Datum: the camera head's pan axis, seen from the front; x outward, z along the axis; mm.
- Holds two lamp windows watertight on the front of a lamp housing.
- The housing's face: straight inner side at x 17, ends at z ±32, outer side an arc of radius 54 about x −11.5. A gasket lies on it.
- Windows: glass discs of 19.8 × 3 at x 28.7, z ±12.5, each with an O-ring of 17 × 1.5 on its front. Their backs rest on the gasket.
- LED reflectors behind the glass are 16 across at the mouth, and the beam widens.
- Three M2 threads in the housing at (23, ±27.5) and (38, 0).
- The lens looks out 18 ahead of the housing; nothing may shade it.
- Knocks and sewage, 1 bar leak test.
- Two a robot, 240 a year.

The bezel is a small clamp plate with two stepped bores. It is milled from 6061 and anodised, and it follows the housing's outline so that no ledge collects dirt.

- **Window seats:** 20.2 mm across and 4.2 deep from the back. The 3 mm glass leaves 1.2 for the 1.5 mm O-ring, a squeeze of 20 %. The glass ends level with the bezel's back and is pressed on the gasket, which supports it against pressure from outside.
- **Openings:** 17 mm, flared to 21 over the front 2 mm, so that less of the widening beam is lost. They leave a 1.6 mm land for the O-ring. They still trim the beam's edge: the flare starts 6 mm ahead of the reflector's mouth (0.5 of gasket, 5.5 of bezel), and light from the mouth's rim that spreads by more than 5° strikes the bore.
- **Thickness 7.5 mm:** the seat, and 3.3 in front of it for the land and flare. It stays well behind the lens.
- **Screws:** countersunk M2, with nothing standing out to catch.

The walls beside the seats are only 1.6 and 1.8 mm. The outline and the glass positions leave no more.

The part in build123d (millimetres):

```python
"""Lamp bezel. Its x and y are the brief's x and z; its z runs forward from the bezel's back, which lies on the gasket."""

from math import radians, tan
from build123d import *

Z = Vector(0, 0, 1)
SIDES = (1, -1)
CLEAR = {2: 2.4, 2.5: 2.9, 3: 3.4, 4: 4.5, 5: 5.5, 6: 6.6, 8: 9.0}
SUNK_HEAD = 2.24  # ISO 10642 head, in screw diameters
DRUM_HALF = 17
DRUM_H = 32
DRUM_SCREW_Z = 27.5
FACE_CHAMFER = 0.8
LAMP_X = 42.5
LAMP_R = 54
BEZEL_T = 7.5
LED_AT = (28.7, 12.5)
LAMP_GLASS, BEZEL_SCREWS = (19.8, 3), [(23, DRUM_SCREW_Z), (38, 0), (23, -DRUM_SCREW_Z)]


def at(point, out, across=None):
    """A place whose z axis points along out."""
    return Location(Plane(origin=point, x_dir=across, z_dir=out))


def outline(*corners):
    """A face through corners (u, v) or (u, v, radius)."""
    face = Face(Wire.make_polygon([c[:2] for c in corners]))
    for u, v, radius in (c for c in corners if len(c) == 3):
        face = face.fillet_2d(radius, [face.vertices().sort_by_distance((u, v, 0))[0]])
    return face if face.normal_at().Z > 0 else -face


def sink(spots, out, line):
    """Cuts a round hole of the line (radius, depth) at each spot of a face that looks along out."""
    section = Plane.XZ * outline((0, 0), *[(r, -depth) for r, depth in line], *[(0, -line[-1][1])] * bool(line[-1][0]))
    with Locations(*[at(spot, out) for spot in spots]):
        add(Solid.revolve(section, 360, Axis.Z), mode=Mode.SUBTRACT)


def point(d, depth):
    """The end of a blind hole, as a 140 degree drill leaves it."""
    return [(d / 2, depth), (0, depth + d / 2 * tan(radians(20)))]


def drilled(spots, out, d, depth, blind=False):
    sink(spots, out, [(d / 2, 0), *(point(d, depth) if blind else [(d / 2, depth)])])


def countersunk(spots, out, m, depth):
    head = round(SUNK_HEAD * m + 0.05, 1)
    sink(spots, out, [(head / 2, 0), (CLEAR[m] / 2, (head - CLEAR[m]) / 2), (CLEAR[m] / 2, depth)])


def lamp_face():
    with BuildSketch() as lamp:
        with Locations((LAMP_X - LAMP_R, 0)):
            Circle(LAMP_R)
        add(outline((DRUM_HALF, -DRUM_H), (2 * LAMP_R, -DRUM_H), (2 * LAMP_R, DRUM_H), (DRUM_HALF, DRUM_H)), mode=Mode.INTERSECT)
    return lamp.sketch


LEDS = [(LED_AT[0], s * LED_AT[1]) for s in SIDES]
WINDOW_SEAT = LAMP_GLASS[1] + 1.2

with BuildPart() as bezel:
    extrude(lamp_face(), BEZEL_T, dir=Z)
    chamfer(bezel.edges().group_by(Axis.Z)[-1], FACE_CHAMFER)
    sink([(x, z, BEZEL_T) for x, z in LEDS], Z, [(10.5, 0), (8.5, 2), (8.5, BEZEL_T)])
    drilled([(x, z, 0) for x, z in LEDS], -Z, LAMP_GLASS[0] + 0.4, WINDOW_SEAT)
    countersunk([(x, z, BEZEL_T) for x, z in BEZEL_SCREWS], Z, 2, BEZEL_T)

result = bezel.part
```
